A washdown cabinet on a conveyor holds two electrical units that need something to mount on. The cabinet's back wall is 3 mm stainless and must not be pierced. It is 460 mm wide inside and about 590 mm high.

Datum is the middle of the larger unit, the belt inverter: 110 mm wide, 2.6 kg. The smaller one, 50 mm wide, sits 100 mm to the left. Both have 3 mm fixing tabs, with M5 x 8 screws 110 mm above and below the middle. The tabs reach 118 mm up and down. An earth terminal, 1 mm thick under an M6 x 8 screw, goes 120 mm to the right and 60 mm down.

The units must come out from the front with a hex key. Twenty cabinets a year.

The screws need threads, but the back wall must stay whole. So the threads go in a plate of their own, welded flat to the wall.

Thickness follows from the screws. An M5 x 8 passes a 3 mm tab and enters 5 mm; the M6 x 8 passes a 1 mm terminal and enters 7 mm. At 8 mm thick, neither touches the wall behind, and the M6 still has more than its own diameter of thread.

The outline is 300 x 280 mm with 10 mm corners. It backs the full height of the tabs, with 22 mm to spare above and below, and reaches 30 mm past the earth screw.

It is stainless 304 like the wall, so it welds to it and makes a sound earth. The laser cuts the outline; then four M5 and one M6 are drilled and tapped.

The part in CadQuery (millimetres):

```python
"""Inverter plate."""

import cadquery as cq

SIDES = (1, -1)
MODULE_FIX = 110
INVERTER_PLATE_T = 8
INVERTER_EARTH = (120, -60)
INFEED_MODULE_Y = -100

result = (
    cq.Workplane("XY")
    .rect(300, 280)
    .extrude(-INVERTER_PLATE_T)
    .edges("|Z")
    .fillet(10)
    .faces(">Z")
    .workplane(origin=(0, 0, 0))
    .pushPoints([(y, s * MODULE_FIX) for y in (0, INFEED_MODULE_Y) for s in SIDES])
    .hole(5)
    .faces(">Z")
    .workplane(origin=(0, 0, 0))
    .pushPoints([INVERTER_EARTH])
    .hole(6)
)
```
